Nine times in each transformer, an end of a low-voltage winding must be joined to a round copper lead of 10 mm diameter, so 900 terminals are needed a year. With the winding's top as datum, the terminal rises through a 28 mm wide slot in a pressboard ring that is 40 mm thick at this spot, and the lead's end comes down to 40 mm; neighbouring terminals stand at 35 mm centres, and the joint must be made from the front once the ring is on. The worst-placed terminal carries 210 A continuously and 3.0 kA for 2 s, in oil at up to 100 °C.

Heat from brazing would scorch the pressboard once the ring is on, so the terminal is brazed to the winding beforehand and the lead is only crimped to it later. That calls for a solid post with a socket in its top.

The post is 16 mm in diameter and 60 mm high. Its lower 40 mm is solid and passes through the ring; the upper 20 mm, with the socket, stands clear above it for the tool. In the 28 mm slot 6 mm remains on each side, and 19 mm between neighbours.

The socket is 10.3 mm in bore and 20 mm deep, two lead diameters. A 10 mm bore would leave the 10 mm lead no clearance, and a lead that is slightly over size or out of round wouldn't go in. The socket's 2.85 mm wall has 118 mm² of copper against the lead's 79 mm², so the joint is no bottleneck: 210/118 = 1.8 A/mm². Copper ETP conducts well and deforms readily in the crimp. Turning from rod, with the socket drilled, suits 900 a year.

CAD program (build123d, mm):

```python
"""Winding terminal."""

from functools import cache
from build123d import *

EDGE = 1
LEAD_D = 10
LEAD_PLAY = 0.3  # lets a lead that is slightly over size or out of round into the socket
TERMINAL_D = 16
TERMINAL_H = 60
CRIMP_L = 20


def post(d, z0, z1, at=(0, 0), mode=Mode.ADD):
    """Adds a round boss along z to the open part, or cuts a bore."""
    with Locations((*at, (z0 + z1) / 2)):
        Cylinder(d / 2, abs(z1 - z0), mode=mode)


def bore(d, z0, z1, at=(0, 0)):
    post(d, z0, z1, at, Mode.SUBTRACT)


def break_edges(part, *rims, size=EDGE):
    """Chamfers the round edges at (diameter, z) of the open part."""
    rounds = part.edges().filter_by(GeomType.CIRCLE)
    chamfer([e for e in rounds for d, z in rims if abs(2 * e.radius - d) < 0.001 and abs(e.arc_center.Z - z) < 0.001], size)


def socket_post(d, h, hole, depth):
    """A turned post that stands on z = 0, with a blind hole in its top."""
    with BuildPart() as part:
        post(d, 0, h)
        bore(hole, h - depth, h)
        break_edges(part, (d, h), (hole, h), size=EDGE / 2)
    return part.part


@cache
def make_winding_terminal():
    """It is brazed to the winding's end; its barrel stands clear of the end ring and is crimped on a lead."""
    return socket_post(TERMINAL_D, TERMINAL_H, LEAD_D + LEAD_PLAY, CRIMP_L)


result = make_winding_terminal()
```
